Upper link of a handling robot, swinging between shoulder ears and carrying the elbow in a fork. From the shoulder axis: x along, y left, z up, mm.
- Ears at y ±62; elbow axis x 480, elbow 96 wide, barrel radius 66, swinging from 5° above x to 170° below.
- Shoulder, left: reducer spigot 115 on y 56, twelve M5 on 100; motor spigot 70 on y 44, M5 on 90, 122 long. Right: seal 140 × 7, bearing 120 × 13 at depth 8; four M4 posts on 108, at ±11.25° and ±56.25°.
- Elbow, left: reducer 86, eight M5 on 96. Right: sleeve 66, four M3 on 75; stop shank 15 × 26, radius 49.5, at 206°, two M6.
- Elbow motor: 60 square, 114 long from y 60, at (290, 10); plate on four M4 at (336, 10 ± 20) and (240, 10 ± 11).
- Side covers: M3 at (220, 6), (365, 57), (365, −24), (461, ±56), (539, 0).
- Buffer M8 (364, −11). Right: clip M3 (333, 0); earth M4 (346, 42); 4 mm pins (78, −45), (526.5, 0).
- 430 N m peak. No permanent moulds. 500 yearly.

A hollow link with a motor in its barrel, another across its middle and a fork at its end suits a casting. Without permanent moulds that means sand, in A356, over two cores: one for the hollow and one for the fork, with the fork's floor between them. The flanks have 6 mm walls, the sides 8 and the fork's ears 10.

It is faced to 120 mm wide, 2 clear of each shoulder ear, and bored from both sides. The fork is 100 wide, 2 clear of the elbow on each side.

The elbow motor enters through a 78 × 64 mm window on the left. At 114 mm long it ends at y −54, inside the right wall, so that wall has a 96 × 64 opening too. There the top and bottom walls carry the bending: 430,000 N mm over about 6 × 104 × 96 mm³ is 7 MPa.

A groove in the bearing seat takes an O-ring, which keeps the floating outer ring from creeping. The buffer's M8 thread gets a 22 mm boss behind the fork's floor.

CAD program (FreeCAD, mm):

```python
"""Upper arm."""

import math
import FreeCAD as App
import Part
from FreeCAD import Vector

ARM_LENGTH = 480
X = Vector(1, 0, 0)
Y = Vector(0, 1, 0)
Z = Vector(0, 0, 1)
ORIGIN = Vector(0, 0, 0)
DRAFT = math.tan(math.radians(1.5))
STOCK = 2  # left on cast faces that are machined
PRINT = 25  # length of a core print
LEAD_IN = 0.5
SEAT_PLAY = 0.02
PITCH = {3: 0.5, 4: 0.7, 5: 0.8, 6: 1, 8: 1.25}
CLEAR = {5: 5.5}
M750 = dict(spigot=70, pcd=90, screw=5)
R2 = dict(spline=115, step=16, spline_ring=(100, 16), turn=0)
R3 = dict(body=86, flange_ring=(96, 8, 5))
ORING_GROOVE = (2, 1.15)
THIN_ORING = dict(wide=1.4, deep=0.75)  # round the spigot of the J2 motor, which stands in the reducer's grease
HTD5 = dict(pitch=5)
PULLEYS = {"J3 pulley": dict(belt=HTD5, teeth=24)}
BELT3 = dict(length=500, motor="J3 pulley", driven="J3 pulley")
SUPPORT2 = dict(od=120, wide=13, reach=20, land=120, seal=(140, 7), link=60, ear=72)
SUPPORT3 = dict(pilot=66, ring=(75, 4, 3), turn=45, ear=60)
SEAT_RELIEF = 1  # round the end of a sleeve's land
CREEP_RING = dict(groove=122.5)  # an O-ring in the J2 seat keeps the outer ring, which turns against the arm's weight, from creeping
BUFFER = dict(thread=8, boss=(22, 16))
J3_STOP = dict(radius=49.5, angle=206, buffer=22)
J3_BLOCK = dict(shank=(15, 26, 3), screws=[(0, -19.5), (0, 19.5)], screw=6)
STOP_PLAY = 0.1  # of the J3 stop block in its window
ZERO = dict(d=4, deep=4, j2=(45, 78), j3=(46.5, 0))
ARM_STATIONS = [(0, 0, 80, 2), (150, -1, 56, 19), (265, 9, 51, 6), (370, 16, 51, 3), (ARM_LENGTH, 0, 66, 2)]
ARM = dict(side=SUPPORT2["link"], wall=6, side_wall=8, slot=50, motor_face=44, motor_room=118, window=(78, 64), window_x=287, hatch=(96, 64), hatch_x=278, hatch_z=7, motor_z=10)
ARM_SLOT = [(-210, -50), (-96, -3), (-72, 22), (-90, 100)]  # floor of the fork, from J3
ARM_SCREWS = [(220, 6), (365, 57), (365, -24), (461, 56), (461, -56), (539, 0)]
J3_PLATE = dict(slots=[(-46, -20), (-46, 20), (50, -11), (50, 11)], screw=4)
CLIP_MIDDLE = dict(offset=14, screw=3)
ARM_CLIP = (333, 14)
BRACKET = dict(angle=33.75, posts=(108, 22.5), post=65, stud=6, screw=4)
EARTH = dict(arm=(346, 42), thread=4)


def facing(at, way, across=None):
    across = across or (X if abs(way.x) < 0.9 else Y)
    return App.Placement(at, App.Rotation(across, way.cross(across), way, "ZXY"))


def turned(vector, axis, angle):
    return App.Rotation(axis, angle).multVec(vector)


def on(plane, points, z=0):
    return [plane.multVec(Vector(u, v, z)) for u, v in points]


def ring(centre, way, circle, count, start=None):
    """Spots on a bolt circle; the first lies half a step off the x direction unless start says otherwise."""
    angles = [math.radians((180 / count if start is None else start) + 360 * k / count) for k in range(count)]
    return on(facing(centre, way), [(circle / 2 * math.cos(a), circle / 2 * math.sin(a)) for a in angles])


def spline_spots(hat, centre, way):
    """A hat reducer's threads; the corners of a motor in line cover every fourth."""
    return [s for k, s in enumerate(ring(centre, way, *hat["spline_ring"], hat["turn"])) if k % 4 != 2]


def sideways(points, y):
    return [Vector(x, y, z) for x, z in points]


def pitch_d(pulley):
    return pulley["teeth"] * pulley["belt"]["pitch"] / math.pi


def centres(belt):
    small, large = pitch_d(PULLEYS[belt["motor"]]), pitch_d(PULLEYS[belt["driven"]])
    free = belt["length"] - math.pi * (small + large) / 2
    return (free + math.sqrt(free ** 2 - 2 * (large - small) ** 2)) / 4


J3_AT = X * ARM_LENGTH
J2_SPLINE_Y = SUPPORT2["ear"] - R2["step"]
J3_SPAN = math.sqrt(centres(BELT3) ** 2 - ARM["motor_z"] ** 2)
MOTOR3 = facing(Vector(ARM_LENGTH - J3_SPAN, ARM["side"], ARM["motor_z"]), Y, -X)
ARM_FLOOR = sideways(ARM_SLOT[:2], 0)
ARM_RISE = (ARM_FLOOR[1] - ARM_FLOOR[0]).normalize()
J3_BUFFER = ([J3_AT + ARM_FLOOR[1] - ARM_RISE * J3_STOP["buffer"]], Y.cross(ARM_RISE))
J3_LUG_WAY = turned(X, Y, -J3_STOP["angle"])
J3_BLOCK_SEAT = facing(J3_AT + J3_LUG_WAY * J3_STOP["radius"] - Y * ARM["side"], -Y, J3_LUG_WAY)
BRACKET_SEATS = [facing(Y * (ARM["motor_face"] - BRACKET["post"]), -Y, turned(X, Y, -side * BRACKET["angle"])) for side in (-1, 1)]
BRACKET_HOLES = [(BRACKET["posts"][0] / 2 * math.cos(a), BRACKET["posts"][0] / 2 * math.sin(a)) for a in (math.radians(side * BRACKET["posts"][1]) for side in (-1, 1))]
BRACKET_POSTS = [spot for plane in BRACKET_SEATS for spot in on(plane, BRACKET_HOLES, -BRACKET["post"])]


def outline(stations, y):
    """A link seen from the side: a circle at each end, and flowing flanks past the stations between."""
    flanks, tips = [], []
    for side in (1, -1):
        points = [Vector(x, y, z + side * r) for x, z, r in stations[1:-1]]
        ends, ways = [], []
        for (x, z, r), near, way in ((stations[0], points[0], 1), (stations[-1], points[-1], -1)):
            reach = near - Vector(x, y, z)
            a = math.atan2(reach.z, reach.x) + side * way * math.acos(r / reach.Length)
            ends.append(Vector(x + r * math.cos(a), y, z + r * math.sin(a)))
            ways.append((near - ends[-1]).normalize() * way)
        flank = Part.BSplineCurve()
        flank.interpolate(Points=[ends[0], *points, ends[1]], InitialTangent=ways[0], FinalTangent=ways[1])
        flanks.append(flank.toShape())
        tips.append(ends)
    (x0, z0, r0), (x1, z1, r1) = stations[0], stations[-1]
    right = Part.Arc(tips[0][1], Vector(x1 + r1, y, z1), tips[1][1]).toShape()
    left = Part.Arc(tips[1][0], Vector(x0 - r0, y, z0), tips[0][0]).toShape()
    return Part.Wire([flanks[0], right, flanks[1], left])


def crowned(stations, half, wall=0):
    """A link of one width, crowned across it and rounded at its edges."""
    shares = [math.sin(math.radians(80) * k / 6) / math.sin(math.radians(80)) for k in range(7)]
    sections = [outline([(x, z, r - wall - DRAFT * half * f - edge * (0.15 * f ** 2 + 0.85 * f ** 7)) for x, z, r, edge in stations], half * f) for f in shares]
    left = Part.makeLoft(sections, True, False, False, 8)
    return left.fuse(left.mirror(ORIGIN, Y))


def rod(at, way, d, length):
    return Part.makeCylinder(d / 2, length, at, way)


def polygon(points, radius=0):
    """A flat face, with its corners rounded if there is a radius."""
    if not radius:
        return Part.Face(Part.makePolygon([*points, points[0]]))
    arcs = []
    for k, corner in enumerate(points):
        a = (points[k - 1] - corner).normalize()
        b = (points[(k + 1) % len(points)] - corner).normalize()
        half = a.getAngle(b) / 2
        run = radius / math.tan(half)
        middle = (a + b).normalize() * (radius / math.sin(half) - radius)
        arcs.append((corner + a * run, corner + middle, corner + b * run))
    edges = []
    for k, arc in enumerate(arcs):
        edges.append(Part.Arc(*arc).toShape())
        edges.append(Part.LineSegment(arc[2], arcs[(k + 1) % len(arcs)][0]).toShape())
    return Part.Face(Part.Wire(edges))


def prism(plane, long, wide, radius, length):
    corners = [(-long / 2, -wide / 2), (long / 2, -wide / 2), (long / 2, wide / 2), (-long / 2, wide / 2)]
    return polygon(on(plane, corners), radius).extrude(plane.Rotation.multVec(Z) * length)


def half_section(points):
    """The face that a turned shape is revolved from; its points are (diameter, z)."""
    return polygon([Vector(d / 2, 0, z) for d, z in points])


CUTS = []


def stepped(spots, way, steps, above=0):
    """Round cutters of (diameter, depth) steps."""
    section = half_section([(0, above), (steps[0][0], above), *((d, -z) for d, z in steps), (0, -steps[-1][1])])
    tool = section.revolve(ORIGIN, Z, 360)
    return [tool.transformed(facing(spot, way).toMatrix()) for spot in spots]


def faced(plane, long, wide):
    """A flat face."""
    CUTS.append([prism(plane, long, wide, 0, 3 * STOCK)])


def bored(at, way, d, depth, above=STOCK, lead_in=LEAD_IN):
    steps = [(d + 2 * lead_in, 0.001), (d, lead_in), (d, depth)] if lead_in else [(d, depth)]
    CUTS.append(stepped([at], way, steps, above))


def drilled(spots, way, d, depth):
    CUTS.append(stepped(spots, way, [(d, depth)]))


def reamed(spots, way, d, depth, relief=1.5, above=0):
    """The drill goes deeper than the reamer by the relief."""
    CUTS.append(stepped(spots, way, [(d, depth), (d - 0.2, depth), (d - 0.2, depth + relief)], above))


def tapped(spots, way, thread, depth, through=False, above=0, run_out=2.5):
    """In a blind hole the drill goes deeper than the tap by the run-out, in pitches."""
    core, depth = thread - PITCH[thread], depth + 2 * PITCH[thread] * through
    drill = depth + (1.6 if through else run_out) * PITCH[thread]
    CUTS.append(stepped(spots, way, [(thread, depth), (core, depth), (core, drill)], above))


def back_faced(at, way, d, wide=2 * STOCK):
    """A seat on the far side of a wall, or a groove in a bore, cut through the hole."""
    CUTS.append([rod(at, -way, d, wide)])


def stop_pocket(plane, across, along, radius, deep):
    """Takes the blow on a stop's steel piece, so that its screws only hold it down."""
    seat = facing(plane.Base, plane.Rotation.multVec(Z), plane.Rotation.multVec(Y))
    CUTS.append([prism(seat, along + STOP_PLAY, across + STOP_PLAY, radius - 0.25, deep)])


def bearing_depth(support):
    """The bearing's depth in the inner link."""
    return support["reach"] - support["ear"] + support["link"]


def seat_depth(support):
    return bearing_depth(support) + support["wide"] + 3


def support_seat(support):
    """The inner link's seat for the seal, a relief round the end of the sleeve's land, and the bore in which the bearing floats."""
    (d, wide), face, mouth = support["seal"], -Y * support["link"], bearing_depth(support) - LEAD_IN
    bored(face, -Y, d, wide)
    bored(face + Y * wide, -Y, support["land"] + 2 * SEAT_RELIEF, mouth - wide, above=0, lead_in=mouth - wide - LEAD_IN)
    bored(face + Y * mouth, -Y, support["od"] + SEAT_PLAY, seat_depth(support) + 1 - mouth, above=0)


def zero_hole(at, way, thick=0):
    """Through an ear of this thickness, or blind in the link behind it."""
    reamed([at], way, ZERO["d"], thick + 1 if thick else ZERO["deep"], 1, above=1)


def buffer_bosses(spots, way):
    return [rod(spot, -way, *BUFFER["boss"]) for spot in spots]


def sleeve_seat(centre, support, thick):
    """The right ear's bore and threads for a sleeve or a bearing housing."""
    bored(centre - Y * support["ear"], -Y, support["pilot"], thick + 1, above=0)
    tapped(sleeve_screws(centre, support), -Y, support["ring"][2], thick + 1, through=True)


def sleeve_screws(centre, support):
    return ring(centre - Y * support["ear"], -Y, *support["ring"][:2], support["turn"])


def upper_arm_outer():
    return crowned(ARM_STATIONS, ARM["side"] + STOCK)


def arm_slot(back=0):
    """The fork that the elbow swings in, or that room grown by a wall."""
    tip, side = ARM_LENGTH + ARM_STATIONS[-1][2] + PRINT, ARM["slot"] + 2 * back
    floor = [(ARM_LENGTH + x - 1.2 * back, z + 0.5 * back) for x, z in ARM_SLOT]
    corners = [(floor[0][0], -100), *floor, (tip, floor[-1][1]), (tip, -100)]
    return polygon(sideways(corners, -side), 12).extrude(Y * (2 * side))


def upper_arm_prints():
    reach = ARM["side"] + PRINT
    return [arm_slot(),
            prism(facing(Vector(ARM["window_x"], 0, ARM["motor_z"]), Y), *ARM["window"], 10, reach),
            prism(facing(Vector(ARM["hatch_x"], 0, ARM["hatch_z"]), -Y), *ARM["hatch"], 10, reach),
            rod(-Y * reach, Y, SUPPORT2["od"] - 3 * STOCK, reach), rod(ORIGIN, Y, M750["spigot"] - 3 * STOCK, reach),
            rod(J3_AT, Y, R3["body"] - 3 * STOCK, reach), rod(J3_AT, -Y, SUPPORT3["pilot"] - 3 * STOCK, reach)]


def upper_arm_core():
    barrel = 2 * ARM_STATIONS[0][2] - 2
    core = crowned(ARM_STATIONS, ARM["side"] - ARM["side_wall"], ARM["wall"])
    core = core.cut(arm_slot(ARM["wall"]))
    core = core.cut(rod(Y * (ARM["motor_face"] - STOCK), Y, barrel, 20))
    core = core.cut([rod(-Y * (ARM["side"] - deep), -Y, d, 30) for d, deep in ((barrel, SUPPORT2["seal"][1] + ARM["wall"]), (SUPPORT2["od"] + 14, seat_depth(SUPPORT2)))])
    core = core.cut(buffer_bosses(*J3_BUFFER))
    return core.removeSplitter()


def arm_clip_spot():
    return Vector(ARM_CLIP[0], -ARM["side"], ARM_CLIP[1] - CLIP_MIDDLE["offset"])


arm = upper_arm_outer().cut(upper_arm_core()).cut(upper_arm_prints())
ear = ARM["side"] - ARM["slot"]
for way in (Y, -Y):
    faced(facing(X * ((ARM_LENGTH - 14) / 2) + way * ARM["side"], way), ARM_LENGTH + 156, 164)
    tapped(sideways(ARM_SCREWS, way.y * ARM["side"]), way, 3, 7)
# left: J2 reducer seat, J3 reducer seat, motor plate
bored(Y * ARM["side"], Y, R2["spline"], ARM["side"] - J2_SPLINE_Y, above=0)
bored(Y * J2_SPLINE_Y, Y, M750["spigot"], J2_SPLINE_Y - ARM["motor_face"] + STOCK + 1, above=0, lead_in=0)
drilled(spline_spots(R2, Y * J2_SPLINE_Y, Y), Y, CLEAR[5], J2_SPLINE_Y - ARM["motor_face"] + STOCK + 1)
back_faced(Y * (ARM["motor_face"] + THIN_ORING["deep"]), Y, M750["spigot"] + 2 * THIN_ORING["wide"])
bored(J3_AT + Y * ARM["side"], Y, R3["body"], ear + 1, above=0, lead_in=0)
tapped(ring(J3_AT + Y * ARM["side"], Y, *R3["flange_ring"][:2]), Y, R3["flange_ring"][2], ear + 1, through=True)
tapped(on(MOTOR3, J3_PLATE["slots"]), Y, J3_PLATE["screw"], ARM["side_wall"] + 1, through=True)
# right: J2 bearing seat, motor face and bracket posts, J3 sleeve and stop block, zero holes, harness clip, earth stud
support_seat(SUPPORT2)
middle = ARM["side"] - bearing_depth(SUPPORT2) - SUPPORT2["wide"] / 2
back_faced(-Y * (middle + ORING_GROOVE[0] / 2), -Y, CREEP_RING["groove"], ORING_GROOVE[0])
bored(Y * (ARM["motor_face"] - STOCK), -Y, ARM["motor_room"], STOCK, above=1, lead_in=0)
tapped(ring(Y * ARM["motor_face"], -Y, M750["pcd"], 4), -Y, M750["screw"], 7.5)  # blind, since the reducer's O-ring lies behind them
tapped(BRACKET_POSTS, -Y, BRACKET["screw"], BRACKET["stud"] + 1.5)
sleeve_seat(J3_AT, SUPPORT3, ear)
stop_pocket(J3_BLOCK_SEAT * App.Placement(Z * (-ear - 1), App.Rotation()), *J3_BLOCK["shank"], ear + 1)
tapped(on(J3_BLOCK_SEAT, J3_BLOCK["screws"]), -Y, J3_BLOCK["screw"], ear + 1, through=True)
zero_hole(turned(sideways([ZERO["j2"]], -ARM["side"])[0], Y, 90), -Y)
zero_hole(J3_AT + sideways([ZERO["j3"]], -ARM["side"])[0], -Y, ear)
tapped([arm_clip_spot()], -Y, CLIP_MIDDLE["screw"], 7)
tapped(sideways([EARTH["arm"]], -ARM["side"]), -Y, EARTH["thread"], ARM["side_wall"] + 1, through=True)
# floor of the fork: thread of the buffer
tapped(*J3_BUFFER, BUFFER["thread"], BUFFER["boss"][1], through=True, above=1)

for tools in CUTS:
    arm = arm.cut(tools)

result = arm.removeSplitter()
Part.show(result)
```
